This part closes the gear case of a small walking robot and holds its two drive motors; 60 are needed a year. Measured from the body's centre and the case's rim (x right, y rearward, z up), one motor lies along y with its axis at x = -3.5, z = 8.7 and its front face at y = 32.8 mm. Its can is 20 wide, 15 high and 25 long, with a 6.15 mm nose and a 10 mm tail boss, and its worm drives a wheel of 8.05 mm radius on an upright shaft at (6.3, 41.6), whose upper bush is 4.06 mm across and 2.6 long. The second drive is the same, turned half round. The case's outline joins a trunk up to 32.4 mm wide from y = -51.6 to 62, a 47 × 84.7 mm box with 12.5 mm corners about the centre, and six hoods 19.2 mm wide. The hoods run outward from the crank axes at x = ±11, y = 0 and ±29.8, the corner ones splayed 27°, and each ends in an arc of 16.6 mm radius about a hip axis 31 mm out. Two 5 mm posts of the case rise 1 mm above the rim at (-8.6, 44.6) and (8.6, -44.6), each with a pilot for a 2.2 mm screw. Two 5 mm posts of the shell pass at (±11, 53.2), four 1 mm motor leads go down a 12.8 × 5.2 mm duct at (0, 16.5), and the shell's roof holds the motors down at z = 16.2. Worm thrust reaches 6 N.

The mesh between worm and wheel depends on two places in this part: the seat of the motor's nose and the bore for the shaft's bush. I print it in ABS on its flat plate, then finish both in one set-up, so print scatter between them does not reach the mesh. The shaft's lower bush sits in the case, 13.8 mm below the upper one, so 0.1 mm of error at the sockets still tilts the shaft and moves the wheel 0.06 mm. That takes 0.04 of the teeth's 0.07 mm of backlash.

The plate is 1.2 mm thick. Each motor's nose lies in a slot 6.2 mm wide, open at the top, so the motor drops in. The slot's wall is 1.5 mm thick with a buttress on the far side against the 6 N thrust. On the wheel's side it ends 4.8 mm from the motor's axis, which clears the teeth. Two tail posts leave 0.4 mm of end play for the can.

Bosses 2.6 mm high give the bushes their full length. Sockets 1 mm deep on the case's posts locate the cover. A 4 mm fence guides the leads to the duct, and a throat 2 mm wide takes them two abreast. Two 1 mm leads just fill it with no squeeze, so by itself it does not grip them and a pull would reach the motor's tags. Narrowing it to 1.6 mm would not help: the four leads would lie staggered, 3.4 mm high in all, still loose behind the 4 mm fence. So I have a small cable tie drawn tight round all four on the tags' side of the throat, close against it and with a little slack left to the tags. It goes on once both motors are seated, before the shell covers them. Its head lies beside the leads, on the side away from the right motor's tags, because a bulkhead of the shell crosses 5.2 mm above the plate there and a head on top would hold the shell off. Its 1 mm strap makes the bundle 4 mm wide, which cannot be pulled through the 2 mm throat.

The model, in build123d:

```python
"""Gear cover. Closes the gear case, and carries both motors and the pinion shafts' upper bushes. Z runs up from the floor, with the case's rim at 41.6; X and Y are the brief's."""

import math
from build123d import *

wall = 1.5
plate = 1.2
slip = 0.3  # between printed faces that pass each other
float_z = 0.1  # between turned faces, and under a thrust face
stack_play = 0.4  # at the free end of whatever lies between printed faces
lead_in = 0.4
clear_d = 2.5
post_d = 5
cover_z = 41.6
deck_z = cover_z + plate
module = 0.5
mesh_play = 0.1
crank_teeth, idler_teeth, pinion_teeth, wheel_teeth = 40, 20, 10, 30
pinion_shift, close_play = 0.3, 0.03
crank_x = 11
splay = 27  # of the front and rear legs
idler_lean = splay / 3  # turns neighbouring cranks by the splay with their teeth in mesh
idler_span = module * (crank_teeth + idler_teeth) / 2 + mesh_play
idler_y = idler_span * math.cos(math.radians(idler_lean))
crank_pitch = 2 * idler_y
pinion_span = module * ((crank_teeth + pinion_teeth) / 2 + pinion_shift) + close_play
pinion_x = 6.3
pinion_y = crank_pitch + math.sqrt(pinion_span**2 - (crank_x - pinion_x) ** 2)
bush_seat_d = 4
bush_len = 2.6
bush_boss_d = 6.8
worm_pitch_d = 4.5
worm_helix = math.degrees(math.asin(module / worm_pitch_d))
wheel_module = module / math.cos(math.radians(worm_helix))  # in the plane of the wheel
wheel_r = wheel_module * wheel_teeth / 2
worm_span = worm_pitch_d / 2 + wheel_r + close_play
motor_flats = 15
motor_len = 25
motor_tail_d = 10
motor_x, motor_y, motor_z = pinion_x - worm_span, 32.8, deck_z + motor_flats / 2
motor_back_y = motor_y - motor_len - slip
hip_reach = 31  # crank axis to hip axis
shield_r = 16.2
trunk_x, nose_x, nose_y, tail_x, tail_y = 16.2, 12, -51.6, 12.6, 62
trunk_side = [(nose_x, nose_y), (trunk_x, -44.5), (trunk_x, 50), (tail_x, tail_y)]
case_r = 12.5  # round the crank gears
head_screw = (7.8, -55)
tail_screw, cover_screw = (11, 53.2), (-8.6, 44.6)
head_slot, tail_slot = 0.3, 0.6  # the right front post locates the shell; the other posts and their screws stand in slots
case_wall = 1.2
hood_w = 19.2
hood_r = shield_r + stack_play
post_boss_d = 7.6
socket_depth = 1
cover_boss, socket_play = 1.6, 0.15
duct_w = 12.8
duct_len = 5.2
duct_y = 16.5
duct_r = 1.5
cradle_top, cradle_far, cradle_near, cradle_lead, nose_slot_w = motor_z + 2.5, 8, 4.8, 0.8, 6.2
nose_slot_z = motor_z - (nose_slot_w + slip) / 2
tail_post, lead_d, lane_x, fence_h = 3, 1, 5.35, 4
fence_x = lane_x + 1.5 * lead_d
UP = (Align.CENTER, Align.CENTER, Align.MIN)
DOWN = (Align.CENTER, Align.CENTER, Align.MAX)
CUT = Mode.SUBTRACT
STATIONS = (-1, 0, 1)


def pair(x, y, z=0):
    return [(x, y, z), (-x, y, z)]


def level(z):
    return Plane.XY.offset(z)


def xy(point):
    return point.real, point.imag


def rounded(points, radius=0):
    with BuildSketch() as outline:
        with BuildLine():
            Polyline(*points, close=True)
        make_face()
        if radius:
            fillet(outline.vertices(), radius)
    return outline.sketch


def plan(side, inset=0):
    """An outline in plan from its right half."""
    with BuildSketch() as outline:
        add(rounded([*side, *[(-x, y) for x, y in reversed(side)]], 2.5))
        if inset:
            offset(amount=-inset)
    return outline.sketch


def hood_plan(inset):
    """From the crank's axis along +X."""
    with BuildSketch() as outline:
        Rectangle(hip_reach, hood_w - 2 * inset, align=(Align.MIN, Align.CENTER))
        with Locations((hip_reach, 0)):
            Circle(hood_r + inset, mode=CUT)
        fillet(outline.vertices().group_by(Axis.X)[-1], case_wall + 0.3 - inset)
    return outline.sketch


def case_plan(inset=0):
    with BuildSketch() as outline:
        add(plan(trunk_side, inset))
        RectangleRounded(2 * (crank_x + case_r - inset), 2 * (crank_pitch + case_r - inset), case_r - inset)
        hood = hood_plan(inset)
        with PolarLocations(0, 2), Locations(*leg_frames):
            add(hood)
    return outline.sketch


def post_holes(d, front=True):
    """For the shell's posts or their screws: round at the right front, slotted crosswise beside it and lengthwise at the rear."""
    with BuildSketch() as outline:
        with Locations(*pair(*tail_screw)):
            SlotCenterToCenter(tail_slot, d, rotation=90)
        if front:
            right, left = pair(*head_screw)
            with Locations(right):
                Circle(d / 2)
            with Locations(left):
                SlotCenterToCenter(head_slot, d)
    return outline.sketch


def crank_axis(station):
    return complex(crank_x, station * crank_pitch)


pinion_spots = [(pinion_x, pinion_y), (-pinion_x, -pinion_y)]
leg_frames = [Location((*xy(crank_axis(s)), 0), s * splay) for s in STATIONS]
cover_spots = [cover_screw, (-cover_screw[0], -cover_screw[1])]


def make_cradle():
    """Seats of one motor, from the deck under its axis: a slot for the nose, two posts for the tail.."""
    height, nose_face = cradle_top - deck_z, motor_y + float_z
    with BuildPart() as cradle:
        with BuildSketch():
            with Locations((-cradle_far, nose_face)):
                Rectangle(cradle_far + cradle_near, wall, align=(Align.MIN, Align.MIN))
                Rectangle(2 * wall, 3 * wall, align=(Align.MIN, Align.MIN))  # buttress against the worm's thrust
            with Locations((0, motor_back_y - tail_post / 2)):
                Rectangle(2 * cradle_far, tail_post)
                Rectangle(motor_tail_d + slip, tail_post, mode=CUT)
        extrude(amount=height)
        with Locations((0, nose_face, nose_slot_z - deck_z)):
            Box(nose_slot_w, 3 * wall, height, align=UP, mode=CUT)
        rim = cradle.edges().group_by(Axis.Z)[-1]
        facing_can = [e for e in rim.filter_by(Axis.X) if motor_back_y - 0.01 < e.center().Y < nose_face + 0.01]
        flanks = [e for e in rim.filter_by(Axis.Y) if min(abs(2 * abs(e.center().X) - w) for w in (nose_slot_w, motor_tail_d + slip)) < 0.01]
        chamfer(facing_can + flanks, cradle_lead)
    return cradle.part


cradle, socket_r = make_cradle(), (post_d + socket_play) / 2
with BuildPart() as cover:
    with BuildSketch(level(cover_z)):
        add(case_plan())
    extrude(amount=plate)
    with PolarLocations(0, 2), Locations((motor_x, 0, deck_z)):
        add(cradle)
    with BuildSketch(level(deck_z)):  # with the motor's can, a fence makes a channel for the leads
        with Locations((fence_x, motor_back_y - tail_post)):
            Rectangle(plate, duct_y + duct_len / 2 - motor_back_y + tail_post, align=(Align.MIN, Align.MIN))
            with Locations((-2 * lead_d, 0)):  # throat for the leads, two abreast; at 2 wide it does not grip them, but it stops a cable tie round them
                Rectangle(plate, tail_post, align=(Align.MAX, Align.MIN))
    extrude(amount=fence_h)
    with Locations(level(cover_z)):
        with Locations(*pinion_spots):
            Cylinder(bush_boss_d / 2, bush_len, align=UP)
            Cylinder(bush_seat_d / 2, bush_len, align=UP, mode=CUT)
        with Locations(*cover_spots):  # sockets on the tray's posts
            Cylinder(post_boss_d / 2, plate + cover_boss, align=UP)
            Cylinder(socket_r, socket_depth - lead_in, align=UP, mode=CUT)
            with Locations((0, 0, socket_depth)):
                Cone(socket_r, socket_r - lead_in, lead_in, align=DOWN, mode=CUT)
            Cylinder(clear_d / 2, plate + cover_boss, align=UP, mode=CUT)
    with BuildSketch(level(cover_z)):
        add(post_holes(post_d + slip, front=False))
        with Locations((0, duct_y)):
            RectangleRounded(duct_w, duct_len, duct_r)
    extrude(amount=plate, mode=CUT)

result = cover.part
```
